- Body of one arm of a cordless hair straightener. It holds the battery and a hot plate unit, and forms the outer half of the hinge. 100,000 a year.
- Datum: x across, y from the hinge axis to the tip, z out from the plane where the arms meet.
- Rim, matching the other arm: z 3.5; y -17.5 to 184.5; x ±14 at the plate, -14 to 20 in the grip.
- Battery: 18.4 mm round, axis at x 6, z 8.3, from y 15 to 82.6.
- Hinge pin: 3.8 mm, must not turn here. The other arm's hinge fills x 3 ± 11.85.
- Hinge caps: 14.8 mm round, one in the outside of each ear, held by two snap tabs 3 mm wide and 12 mm across their outsides.
- Plate unit: a tongue 6 x 1.2 mm at the tip, from z 4.7; two 2 mm screws at x ±5.5, y 98.4. A heat shield on its back, 14 x 74 mm, reaches z 9.6.
- Wires: four of 1.8 mm, one of them a sleeve with the sensors' wires, gripped at x 3 ± 7.3 and 3 ± 9.9, y 10.5. Behind the hinge they loop through two chutes on the other arm, which reach x 3 ± 10.9. The plate's wires pass y 92 in a sealing pad 16 mm wide, up to z 7.5.
- Inner cover: one 2 mm screw at x 3, y 6.5, where a spring presses with 40 N.
- 20 N may pull the tip open against stops at x 3 ± 7, y -15.
- Rim beside the plate: up to 150 °C.

The shell surrounds a lithium cell and gets hot at one end, so I choose flame-retardant PBT with 30 % glass. It is injection moulded and parted at the rim, with a slide in each ear and one in the nose for the tongue's slot.

The wall is 1.6 mm. Two cradle ribs hold the battery with 0.3 mm of play at each side, and end ribs 68.2 mm apart leave it 0.6 mm lengthwise.

The pull at the tip puts 20 x 184.5 / 15 = 246 N on the stops, so a rib stands behind each one. The ears start 12 mm from the hinge's middle, clear of the other arm. Their holes are 0.03 mm smaller than the pin, which keeps it from turning. Each ear is recessed outside to take the pin's ends.

The spring's force lands on the cover's screw boss, and a cross rib ties that boss to the ears. A bulkhead at y 92 separates the plate from the battery.

The model, in FreeCAD:

```python
"""Cell shell. It is drawn with z as in the brief and mirrored at the end, so the finished solid has its true hand and lies at negative z."""

import math

import FreeCAD as App
import Part
from FreeCAD import Vector

DRAFT = 0.6
GAP = 0.2  # between mouldings
REAR, TIP, RIM = -17.5, 184.5, 3.5
HALF, FAR = 14, 20  # half width at the tip; the hump's side of the handle
MID = (FAR - HALF) / 2
WALL = 1.6
TAIL, NOSE, BLUNT = 9.5, 7.5, 2.3  # depths of the round ends, and their fullness
HUMP_END, RAMP, TAIL_RAMP = 102, 20, 16
SIDE = ((-HALF, RIM), (-13.2, 7.4), (-11, 10.3), (-7.5, 12.4))
SLIM = (*SIDE, (-4, 13.4), (0, 13.7), (4, 13.4), *((-x, z) for x, z in SIDE[::-1]))
CELL_HUMP = (*SIDE, (-4, 14.6), (0, 17.6), (6, 19.4), (12, 17.9), (16.7, 13.4), (19.2, 8.4), (FAR, RIM))
CAP_R = 7.5
EAR_OUT, EAR_FLOOR, EAR_IN = 16, 13.4, 12  # the outer ears' faces from MID
BUSH_BORE = 4
BUSH_PLAY = 0.2
TIGHT = 0.03
PIVOT_D = BUSH_BORE - BUSH_PLAY  # the hinge pin runs in two bushes in the other arm, and is tight in these ears
TAB_Y = 6
TAB_W = 3
TAB_ROOM = 1.7
SPRING_Y = 6.5
SEAT_Z = 6
PLATE_Y = 141.5
FLOOR_Z = 7.9
CARRIER_T = 1.2
STATIONS = (112, 171)
NOSE_W = 6
NOSE_Z = 4.7
LUG_XS = (-5.5, 5.5)
LUG_Y = 98.4
LUG_Z = 5.5
LUG_T = 1
LUG_SCREW_L = 5
SHIELD = (14, 74, 0.5)
COVER_T = 1.3
STOP_X = 7
STOP_W = 2
STOP_YS = (-16, -14)
NECK_HALF = 4.3
CHUTE_W = 6.3
CHUTE_PLAY = 0.3
CHEEK_X, CHEEK_Y = NECK_HALF + CHUTE_W + 2 * CHUTE_PLAY, -7.2  # a wall in each shell's tail carries the chute's outer side on
CELL_D, CELL_L, CELL_TAB, CELL_AT, CELL_BAY, CELL_PLAY = 18.4, 67, 0.6, (6, 48.5, 8.3), 68.2, 0.3  # 18650 cell with its end insulators
POWER_WIRE = 1.8
UNDER_Z = 6.1
PINCH = 0.85
GRIP_XS, GRIP_Y, GRIP_Z = (7.3, 9.9), 10.5, 5.2  # the slots that hold the wires ahead of the hinge, each side of MID
SEAL_Y = 92
SEAL_GATE = (16, 7.5)
SCREW_L = 6
PILOT_D = 1.6
BOSS_D = 4.4
RIB = 1.1


def ease(t):
    t = min(max(t, 0), 1)
    return t * t * (3 - 2 * t)


def swell(y):
    """How much of the hump stands at y."""
    return ease((HUMP_END - y) / RAMP)


def spline(points, start, end):
    """A smooth cubic through the points, one unit of parameter apart, with these derivatives at its ends."""
    n = len(points)
    poles = [points[0], points[0] + start / 3, *points[1:-1], points[-1] - end / 3, points[-1]]
    # the inner poles settle quickly, as each point depends mostly on its own pole
    for _ in range(40):
        for i in range(2, n):
            before = 1 / 4 if i == 2 else 1 / 6
            after = 1 / 4 if i == n - 1 else 1 / 6
            rest = points[i - 1] - poles[i - 1] * before - poles[i + 1] * after
            poles[i] = rest / (1 - before - after)
    curve = Part.BSplineCurve()
    curve.buildFromPolesMultsKnots(poles, [4, *[1] * (n - 2), 4], [float(i) for i in range(n)], False, 3)
    return curve.toShape()


def section(y, size, wall):
    """The arm's outline at y, moved in by the wall, and shrunk to size at a round end."""
    rise = swell(y) * ease((y - REAR) / TAIL_RAMP)
    outer = [Vector(x + (u - x) * swell(y), y, z + (w - z) * rise) for (x, z), (u, w) in zip(SLIM, CELL_HUMP)]
    inner = [p + (b - a).normalize().cross(Vector(0, -wall, 0)) for a, p, b in zip(outer, outer[1:], outer[2:])]
    # it starts just under the rim
    points = [outer[0] + Vector(wall - 0.03, 0, -0.6), *inner, outer[-1] + Vector(0.03 - wall, 0, -0.6)]
    centre = Vector((outer[0].x + outer[-1].x) / 2, y, RIM)
    points = [centre + (p - centre) * size for p in points]
    steps = [(b - a).Length for a, b in ((points[0], points[1]), (points[-2], points[-1]))]
    arch = spline(points, Vector(0.03, 0, 1) * steps[0], Vector(0.03, 0, -1) * steps[1])
    return Part.Wire([arch, Part.LineSegment(points[-1], points[0]).toShape()])


def arm(wall=0):
    """The solid form of an arm, or of the room that walls of this size leave in it."""
    turns = [math.radians(a) for a in (5, 15, 29, 45, 62, 78)]
    dome = [(math.cos(t) ** (2 / BLUNT), math.sin(t) ** (2 / BLUNT)) for t in turns]
    first, last, count = REAR + TAIL, TIP - NOSE, 54
    rows = [(first - (TAIL - wall) * out, size) for out, size in dome]
    rows += [(first + 1 + (last - first - 2) * k / count, 1) for k in range(count + 1)]
    rows += [(last + (NOSE - wall) * out, size) for out, size in dome[::-1]]
    return Part.makeLoft([section(y, size, wall) for y, size in rows], True, False, False, 8)


def rib(x, y, w, l, z0, z1=20):
    """A block of w x l at its free end z0, which grows by its draft toward z1."""
    h = abs(z1 - z0)
    grow = h * math.tan(math.radians(DRAFT))
    w, l = w / 2, l / 2
    block = Part.makeWedge(-w, 0, -l, -l - grow, -w - grow, w, h, l, l + grow, w + grow)
    turn = 90 if z1 > z0 else -90
    block.Placement = App.Placement(Vector(x, y, z0), App.Rotation(Vector(1, 0, 0), turn))
    return block


def post(x, y, d, z0, z1=20):
    """A round post of d at its free end z0, which grows by its draft toward z1."""
    h = abs(z1 - z0)
    root_r = d / 2 + h * math.tan(math.radians(DRAFT))
    return Part.makeCone(d / 2, root_r, h, Vector(x, y, z0), Vector(0, 0, z1 - z0))


def wire_grips():
    """Two combs, whose slots pinch the wires so that only their loops bend at the hinge."""
    slot = PINCH * POWER_WIRE
    width = GRIP_XS[1] - GRIP_XS[0] + slot + 2
    left, right = [rib(MID + side * sum(GRIP_XS) / 2, GRIP_Y, width, RIB, GRIP_Z) for side in (-1, 1)]
    combs = left.fuse(right)
    for side in (-1, 1):
        for x in GRIP_XS:
            combs = combs.cut(rib(MID + side * x, GRIP_Y, slot, 3, UNDER_Z + POWER_WIRE / 2, RIM))
    return combs


def nose_slot():
    corner = Vector(-(NOSE_W + GAP) / 2, TIP - 3, NOSE_Z)
    return Part.makeBox(NOSE_W + GAP, 30, CARRIER_T + 0.1, corner)


def bulkhead():
    """The wall between the plate and the handle, with a gate for the sealing pad."""
    return rib(0, SEAL_Y, 40, RIB, RIM).cut(rib(0, SEAL_Y, SEAL_GATE[0], 5, SEAL_GATE[1], 0))


def shell(fittings):
    """A hollow arm with its fittings, wire grips and bulkhead, a slot and bosses for plate unit and cover, and ribs behind the heat shield and the cover's shoulders and beside the chutes."""
    screws = [*[(x, LUG_Y, LUG_Z, LUG_T, LUG_SCREW_L) for x in LUG_XS], (MID, SPRING_Y, SEAT_Z, COVER_T, SCREW_L)]
    parts = [*fittings, wire_grips(), bulkhead()]
    parts += [post(x, y, BOSS_D, z + t) for x, y, z, t, length in screws]
    parts += [rib(0, y, SHIELD[0], RIB, FLOOR_Z + CARRIER_T + SHIELD[2]) for y in (*STATIONS, PLATE_Y)]
    parts += [rib(MID + side * STOP_X, STOP_YS[1] - 2, STOP_W, 4, RIM) for side in (-1, 1)]
    parts += [rib(MID + side * (CHEEK_X + RIB / 2), CHEEK_Y - 5, RIB, 10, RIM) for side in (-1, 1)]

    # the core is all that stays open inside the walls and below the rim
    below = Part.makeBox(80, TIP - REAR + 20, 20, Vector(-40, REAR - 10, RIM - 20))
    core = arm(WALL).fuse(below)
    for part in parts:
        core = core.cut(part)

    # stock below the rim, from which the core leaves the ears
    reach, bottom = EAR_OUT + 0.6, -CAP_R - 2
    stock = Part.makeBox(2 * reach, 16, RIM + 0.5 - bottom, Vector(MID - reach, -8, bottom))
    body = arm().fuse(stock).cut(core)
    for x, y, z, t, length in screws:
        body = body.cut(post(x, y, PILOT_D, z + length + 0.7, z))
    return body.cut(nose_slot())


def ears(inner, outer, radius, flare):
    """A pair of ears round the pivot, which run up into the shell's wall."""
    a = math.radians(flare)
    y0, z0 = radius * math.cos(a), -radius * math.sin(a)
    y1, z1 = y0 + 20 * math.sin(a), z0 + 20 * math.cos(a)
    left, right = [rib(MID + side * (inner + outer) / 2, 0, outer - inner, 30, -radius - 1) for side in (-1, 1)]
    x = MID - 20
    start, end = Vector(x, -y0, z0), Vector(x, y0, z0)
    arc = Part.Arc(start, Vector(x, 0, -radius), end).toShape()
    sides = Part.makePolygon([end, Vector(x, y1, z1), Vector(x, -y1, z1), start])
    profile = Part.Face(Part.Wire([arc, *sides.Edges]))
    return profile.extrude(Vector(40, 0, 0)).common(left.fuse(right))


def ear_hollow(side):
    """An outer ear's seat for the cap, its recess, the pin's hole and the windows for the cap's tabs."""
    # drawn with z outward along the pivot from the hinge's middle
    seat = Part.makeCylinder(CAP_R, 30, Vector(0, 0, EAR_OUT))
    recess = Part.makeCone(TAB_Y + 0.3, TAB_Y + 0.4, EAR_OUT - EAR_FLOOR, Vector(0, 0, EAR_FLOOR))
    start, depth = EAR_IN - 0.5, EAR_FLOOR - EAR_IN + 0.5
    pin = Part.makeCylinder((PIVOT_D - TIGHT) / 2, depth, Vector(0, 0, start))
    width = TAB_W + 0.3
    windows = [
        Part.makeBox(TAB_ROOM, width, depth, Vector(edge, -width / 2, start))
        for edge in (-TAB_Y, TAB_Y - TAB_ROOM)
    ]
    hollow = seat.fuse([recess, pin, *windows])
    outward = App.Rotation(Vector(0, side, 0), Vector(0, 0, 1), Vector(side, 0, 0))
    hollow.Placement = App.Placement(Vector(MID, 0, 0), outward)
    return hollow


x, y, z = CELL_AT
cell = Part.makeCylinder(CELL_D / 2 + CELL_PLAY, CELL_L)
cell.Placement = App.Placement(Vector(x, y + CELL_L / 2, z - CELL_PLAY), App.Rotation(Vector(1, 0, 0), 90))
cradle = [rib(x, y + way * 20, 40, RIB, z).cut(cell) for way in (-1, 1)]
cradle += [rib(x, y + (CELL_TAB + way * (CELL_BAY + RIB)) / 2, 40, RIB, z) for way in (-1, 1)]

tie = rib(MID, SPRING_Y, 40, RIB, SEAT_Z + 2)  # the rib ties the spring's boss to the ears
result = (
    shell([*cradle, tie, ears(EAR_IN + 0.1, EAR_OUT + 0.1, CAP_R, 1)])
    .cut(ear_hollow(-1))
    .cut(ear_hollow(1))
    .removeSplitter()
    .mirror(Vector(0, 0, 0), Vector(0, 0, 1))
)
Part.show(result)
```
